- Locks a removable blade in the handle of a tube cutter, and lets it go when a button is pressed.
- Datum: pivot axis and the blade's mid-plane; y along the blade toward its tip, z toward the button.
- Pivot of this part: a 2 mm pin along x, at y = 10.7, z = 4.5.
- Blade: 1.45 mm thick, with an eye 4.2 mm (x) by 5 mm (y), centred on x = 6.1, y = 20.7. New blades arrive from +y and must lift the lock by themselves.
- Pocket: 3.5 mm wide, floor at z = -1.5.
- Button leg: comes down at x = 5.8, y = 5.1, from z = 6.8 to 4.6.
- A spring wire, 0.6 mm thick, presses down at y = 18.2.
- Must hold a 150 N pull on the blade toward +y, with no help from the spring. 100,000 a year.

Seen along its pin, everything this part does fits in one outline. That suits pressed and sintered steel, hardened, at this volume. It is 3 mm wide, which leaves 0.25 mm on each side in the pocket.

The tooth reaches the pocket's floor, 0.8 mm beyond the blade's far face. Its holding face leans 39° from square to the blade. The blade touches it 7.9 mm along and 5.2 mm below the pin, where 34° would be neutral, so a pull drives the tooth down. The other flank slopes, and an incoming blade lifts it.

The tail's top lies 0.3 mm under the resting button leg, so the tooth always drops home first. The leg then pushes 1.9 mm at 5.5 mm from the pin. The tooth, about 8 mm out, rises about 2.8 mm and needs 2.2 to clear the blade.

The hub is 4.6 mm round a 2.1 mm bore, a wall of 1.25 mm.

The model, in CadQuery:

```python
"""Lock hook.

The origin is on its pin's axis, at one side face: x runs along the blade toward its tip, y toward the button, z along the pin.
LEG_END and HOOK_Z are heights above the blade's mid-plane.
"""

import cadquery as cq

LEG_END = 6.8
IDLE = 0.4  # from the resting button leg down to the level TAIL; the tail's rounded top stands 0.07 above that
HOOK_WIDTH = 3
HOOK_Z = 4.5
HOOK_BORE = 2.1
HOOK_HUB = 4.6
TAIL = LEG_END - IDLE - HOOK_Z
TOOTH = -6
HOOK_OUTLINE = [
    (-5.9, TAIL + 0.3, 0.5), (-5.9, 0.4, 0.5), (0, -1.9, 3), (7.6, -2.6, 1), (9, -3.85, 0.5), (7.25, TOOTH, 0.2), (8.5, TOOTH, 0.5),
    (12, -3.7, 0.5), (12, -2.2, 1), (8.8, -0.5, 3), (1, -0.5, 0)]


def outline(corners, height):
    """A flat plate with rounded corners."""
    plate = cq.Workplane("XY").polyline([c[:2] for c in corners]).close().extrude(height)
    for x, y, radius in corners:
        if radius > 0:
            corner = cq.selectors.NearestToPointSelector((x, y, height / 2))
            plate = plate.edges("|Z").edges(corner).fillet(radius)
    return plate


hub = cq.Workplane("XY").circle(HOOK_HUB / 2).extrude(HOOK_WIDTH)
bore = cq.Workplane("XY").circle(HOOK_BORE / 2).extrude(HOOK_WIDTH)

hook = outline(HOOK_OUTLINE, HOOK_WIDTH).union(hub).cut(bore)

result = hook
```
